Service staff need a small blank area on a drive tray's steel floor for a mark or serial number. The floor is galvanised and flat. Measured from the drive's connector end, the drive covers it up to 100.45 mm, only about 0.1 mm above the surface, and the floor's front edge is at 111.0 mm. Air at up to about 50 °C sweeps the spot, and drives slide past during fitting. The marking area should be at least 100 mm², must not lift at its edges, and is applied by hand to 200,000 trays a year. Plastics in the tray should be V-0.

Since the drive almost touches the floor, the mark belongs in the 10.55 mm strip in front of it. A self-adhesive label 9 mm long fits there, and 12 mm of width gives about 107 mm² to write on, which meets the 100 mm² asked for. It leaves 1.55 mm in all, 0.65 mm to the drive and 0.9 mm to the floor's front edge, and a hand places a label to about 0.5 mm at best. A label 10 mm long would leave 0.55 mm in all, under 0.3 mm each way. Many would end up under the drive or over the floor's front edge, where they can lift.

White polyester film stays flat in warm air where paper would curl. Nothing in the tray stops the drive short of the label, so film and glue together are only 0.05 mm thick, which is sold as stock; that leaves about 0.05 mm under the drive. A label 0.1 mm thick would fill the gap, and a drive pushed too far forward during fitting would rub on it and could lift its edge. Plain polyester is not V-0, so the label misses that class; I accept this for a piece under 0.01 g. The corners are rounded to 0.8 mm, because square corners are the first to peel. A simple steel-rule die cuts the shape from the roll, and the backing lets it be placed by hand.

The model, in FreeCAD:

```python
"""Label. The origin is the middle of its glued face, 105.6 mm from the drive's connector end; +Y points to the floor's front edge, +Z up."""

import FreeCAD as App
import Part
from FreeCAD import Vector

LABEL = (12, 9, 0.05)  # the thickness is film and glue together
LABEL_R = 0.8

label = Part.makeBox(*LABEL, Vector(-LABEL[0] / 2, -LABEL[1] / 2, 0))
upright = [
    e for e in label.Edges
    if abs(e.Vertexes[0].Z - e.Vertexes[1].Z) > LABEL[2] / 2
]
label = label.makeFillet(LABEL_R, upright)

result = label
Part.show(result)
```
